Between the motor and gear case of a mains saw, this part makes the fan pull its air through the motor and keeps that air from running back. Taking the joint face as z 0, positive toward the motor, and the motor axis as centre: the fan's blades span 39 to 67 mm across and reach z 2.5; the housing has a rebate 81 mm across and 1.5 mm deep, a wire channel on each side (0° and 180°) 28 mm wide and reaching 44.5 mm out, and an 8 mm wire notch at 58°; two 2.2 mm leads cross at z 8.5, and the coils begin at z 11. The flat gear case closes against z 0, and the 42 mm armature must pass through at assembly. It sits in warm, dusty air, and 60,000 are needed a year.

The air has to enter the fan near its centre, so the part is a shallow dish with a 52 mm eye. That opens onto the inner part of the blades and still passes the 42 mm armature.

A cone lifts the dish's floor to z 4.5, which is 2 mm clear of the blades. Its back, at z 6, stays 1.4 mm below the leads.

The rim is 80.6 mm across and 1.5 mm thick. It fills the housing's rebate, and the gear case traps it there, so no screws are needed. Two ears, 27.4 mm wide, close the wire channels with 0.2 mm of play at each end, and a small tab covers the case's edge at the wire notch.

It is moulded in PA6-GF30, which stands the motor's warmth, with walls of about 1.5 mm throughout.

The model, in FreeCAD:

```python
"""Baffle."""

from math import radians, tan
import FreeCAD as App
import Part
from FreeCAD import Vector

WALL = 2.5
DRAFT = 1
BARREL_R = 42
BAND_X = 47
BAND_W = 33
LEAD_ANGLE = 58
LEAD_NOTCH = 8


def turned(*points):
    """Round about Z, from the (radius, z) corners of its section."""
    corners = [Vector(x, 0, z) for x, z in points]
    section = Part.Face(Part.makePolygon(corners + corners[:1]))
    return section.revolve(Vector(0, 0, 0), Vector(0, 0, 1), 360)


def rectangle(length, width, z, r=0):
    """Centred outline at z, its corners rounded to r."""
    x, y = length / 2 - r, width / 2 - r
    corners = [Vector(x, y, z), Vector(-x, y, z), Vector(-x, -y, z), Vector(x, -y, z)]
    if not r:
        return Part.makePolygon(corners + corners[:1])
    arcs = [Part.makeCircle(r, c, Vector(0, 0, 1), 90 * i, 90 * (i + 1)) for i, c in enumerate(corners)]
    edges = []
    for arc, following in zip(arcs, arcs[1:] + arcs[:1]):
        edges += [arc, Part.makeLine(arc.Vertexes[-1].Point, following.Vertexes[0].Point)]
    return Part.Wire(edges)


def block(length, width, z0, z1, draft=DRAFT, r=0):
    """length x width at z0, narrowing toward z1."""
    outlines = []
    for z, less in ((z0, 0), (z1, abs(z1 - z0) * tan(radians(draft)))):
        outlines.append(rectangle(length - 2 * less, width - 2 * less, z, r - less if r else 0))
    return Part.makeLoft(outlines, True, True)


r = BARREL_R - WALL
ears = block(2 * (BAND_X - WALL) - 0.4, BAND_W - 2 * WALL - 0.6, 0, 1.5, r=1.2)  # ears that close the wire channels
# covers the gear case's edge in the leads' notch
cover = block(5, LEAD_NOTCH - 0.5, 0, 1.5, 3)
cover = cover.translated(Vector(r + 1, 0, 0)).rotated(Vector(0, 0, 0), Vector(0, 0, 1), LEAD_ANGLE)
p = ears.fuse(cover).cut(Part.makeCylinder(r - 1, 3.5, Vector(0, 0, -1)))
ring = turned((r + 0.8, 0), (r + 0.8, 1.5), (r - 0.5, 1.5), (r - 2.5, 6), (26, 6), (26, 4.5), (r - 3.5, 4.5), (r - 1.5, 0))

result = p.fuse(ring).removeSplitter()
Part.show(result)
```
